Job: keep a toothed belt from wandering off its pulley in a linear module. One piece goes on each end of the pulley and turns with the shaft.

Distances are from the pulley's middle, along the shaft:
- The pulley's end faces lie at 9 mm. Its teeth are 23.1 mm across, and the seated belt's back is 25.1 mm across. The belt is 16 mm wide.
- The shaft's seat is 14 mm in diameter up to 11.4 mm, where a 6001 bearing begins. Its inner ring is 17.1 mm across; its outer ring stands still.
- Shaft, pulley and both of these pieces go into the housing together, through a 28 mm bore.

The belt leans sideways with about 12 N at worst, at up to 720 rpm. The surroundings are dusty. Quantity: 1,200 a year.

The rim has to stand above the belt's back yet pass a 28 mm bore. At 27 mm it rises about 1 mm over the belt and clears the bore by 0.5 mm all round.

Its belt side slopes back 0.4 mm over the outer 2 mm, so the belt's edge meets a lead-in and not a corner. The slope begins at the pulley's tooth tips, and the flat inside it lies against the pulley.

The rim is 1.4 mm thick. A 17 mm boss carries on to 2.3 mm, which leaves 0.1 mm to the bearing. The boss faces only the inner ring, and the rim stays 1 mm from the outer one.

The bore is 13.97 mm, a 0.03 mm press on the seat, enough for a 12 N side load without screws. Aluminium 6061-T6 is turned, bored and parted from bar in one chucking, so rim and bore run true.

The part in FreeCAD (millimetres):

```python
"""Belt flange. The belt floats 1 each way between two of these.
z = 0 is the face against the pulley, 9 from the pulley's middle; z points to the bearing."""

import FreeCAD as App
import Part
from FreeCAD import Vector

T5_SEAT = 14
T5_RIM_D, T5_RIM_T, T5_RIM_FLARE, T5_RIM_BOSS = 27, 1.4, (2, 0.4), (17, 2.3)  # the flanges pass through the bearing seats
PRESS = 0.03
LEAD_IN = 0.4


def section(points):
    """The half section (radius, z) of a turned piece."""
    return Part.Face(Part.makePolygon([Vector(r, 0, z) for r, z in points + points[:1]]))


def plain_bore(d, z0, z1):
    return [(d / 2 + LEAD_IN, z0), (d / 2, z0 + LEAD_IN), (d / 2, z1)]


T5_RIM_OUTSIDE = [(T5_RIM_D / 2 - T5_RIM_FLARE[0], 0), (T5_RIM_D / 2, T5_RIM_FLARE[1]), (T5_RIM_D / 2, T5_RIM_T),
                  (T5_RIM_BOSS[0] / 2, T5_RIM_T), (T5_RIM_BOSS[0] / 2, T5_RIM_BOSS[1])]
T5_RIM_INSIDE = plain_bore(T5_SEAT - PRESS, 0, T5_RIM_BOSS[1])

flange = section(T5_RIM_OUTSIDE + T5_RIM_INSIDE[::-1]).revolve(Vector(0, 0, 0), Vector(0, 0, 1), 360)

result = flange
Part.show(result)
```
